The user of a cabinet heater turns a knob to choose the switching temperature and needs a scale behind it. One per heater, 4,000 a year.

- It lies on a flat front of plain aluminium, centred on the knob's shaft.
- The shaft's bush is clamped by a hexagon nut 14 across flats on a 15 mm washer. Both must bear on metal, not on this part.
- The knob is 20 across over its ribs and starts 5 in front of the metal. Its pointer turns 270 degrees, from 0 °F to 100 °F, with the dead sector at the left.
- Marks every 5 degrees in both °F and °C, and the warm end picked out.
- It must cover a 3.2 mm hole, 12 left of the centre.
- Room: 22.5 to the right of the centre, 21.5 below.
- The marks must survive wiping. Indoor air up to 40 °C.

Marks that survive wiping should lie below the surface. The dial is therefore adhesive polyester film 0.5 mm thick, with the scale engraved 0.3 mm deep and filled with black ink. The disc is then laser-cut, which needs no tool.

It is 42 mm across, inside the room given. The centre hole is 17 mm: the nut is about 16.2 mm over its corners, so nut and washer clamp on metal. The ring of film between hole and rim hides the hole 12 mm from the centre.

One arc of 14.6 mm radius carries both scales. Twenty-one Fahrenheit marks point inwards over 270 degrees. Thirteen Celsius marks, from -20 to 40, point outwards over 291.6 degrees, because 60 K is 1.08 times 100 °F. Both are centred on 50 °F, which is 10 °C. The inner marks end at 13.2 mm radius, clear of the knob. A heavier line, 0.9 mm wide, covers the last 63 degrees at the warm end. From marks alone the user can't tell which temperature a mark stands for, nor which scale is °F and which °C. Two rows of figures 1.8 mm high are therefore engraved along the arc in the 5 mm outside the marks, one figure every 20 degrees: Celsius in the inner row, Fahrenheit in the outer, each row headed with its unit in the dead sector. The rows lie 0.4 mm from the marks, 0.5 mm apart and 0.5 mm from the rim. The figures are made of straight strokes 0.3 mm wide, and those below the shaft are turned over, so that none stands on its head.

The model, in build123d:

```python
"""Dial."""

from build123d import *

TURN, POINTER = 270, -135  # the pointer stands at the warm end
DIAL_D, SCALE_R, TICK_L, TICK_W, TICK_DEEP = 42, 14.6, 1.4, 0.4, 0.3
DIAL_T = 0.5  # thick enough to engrave
DIAL_HOLE = 17  # the nut clamps on metal, clear of the film
F_TICKS, C_TICKS = 21, 13  # 0 to 100 F inside, -20 to 40 C outside, in fives
F_SPAN, C_SPAN = TURN, TURN * 1.08
BAND_W, BAND_SPAN = 0.9, 63  # the heavy line at the warm end
FIGURE_W, FIGURE_H, STROKE_W, FIGURE_STEP = 1.1, 1.8, 0.3, 5  # the step along the arc is in degrees
ROWS = ((17.3, C_SPAN, "°C", ("-20", "0", "20", "40")), (19.6, F_SPAN, "°F", ("0", "20", "40", "60", "80", "100")))
# Up to seven straight strokes make a figure: a, d and g lie across, the others stand
STROKES = {"a": (0, 2), "b": (1, 1), "c": (1, -1), "d": (0, -2), "e": (-1, -1), "f": (-1, 1), "g": (0, 0)}
STROKE_X, STROKE_Y = (FIGURE_W - STROKE_W) / 2, (FIGURE_H - STROKE_W) / 4  # the units of their places
FIGURES = {"0": "abcdef", "1": "bc", "2": "abdeg", "4": "bcfg", "6": "acdefg", "8": "abcdefg",
           "-": "g", "°": "abfg", "C": "adef", "F": "aefg"}
UP = (Align.CENTER, Align.CENTER, Align.MIN)

across, upright = [], []  # places of the figures' strokes
for row_r, row_span, unit, numbers in ROWS:
    apart = row_span / (len(numbers) - 1)
    for text, angle in [(unit, 180)] + [(number, row_span / 2 - n * apart) for n, number in enumerate(numbers)]:
        turn = 1 if angle > 0 else -1  # below the shaft the figures are turned over
        for n, figure in enumerate(text):
            along = angle - turn * FIGURE_STEP * (n - (len(text) - 1) / 2)
            place = Rot(0, 0, along) * Pos(row_r, 0, 0) * Rot(0, 0, -90 * turn)
            for x, y in [STROKES[stroke] for stroke in FIGURES[figure]]:
                (upright if x else across).append(place * Pos(x * STROKE_X, y * STROKE_Y, 0))

with BuildPart() as dial:
    Cylinder(DIAL_D / 2, DIAL_T, align=UP)
    Hole(DIAL_HOLE / 2)
    with BuildSketch(Plane.XY.offset(DIAL_T)):
        for start, span, width in ((-C_SPAN / 2, C_SPAN, TICK_W), (POINTER, BAND_SPAN, BAND_W)):
            with BuildLine(mode=Mode.PRIVATE):
                arc = CenterArc((0, 0), SCALE_R, start, span)
            SlotArc(arc, width)
        for side, ticks, span in ((-1, F_TICKS, F_SPAN), (1, C_TICKS, C_SPAN)):
            with PolarLocations(SCALE_R + side * TICK_L / 2, ticks, -span / 2, span, endpoint=True):
                Rectangle(TICK_L, TICK_W)
        with Locations(across):
            Rectangle(FIGURE_W, STROKE_W)
        with Locations(upright):
            Rectangle(STROKE_W, (FIGURE_H + STROKE_W) / 2)
    extrude(amount=-TICK_DEEP, mode=Mode.SUBTRACT)

result = dial.part
```
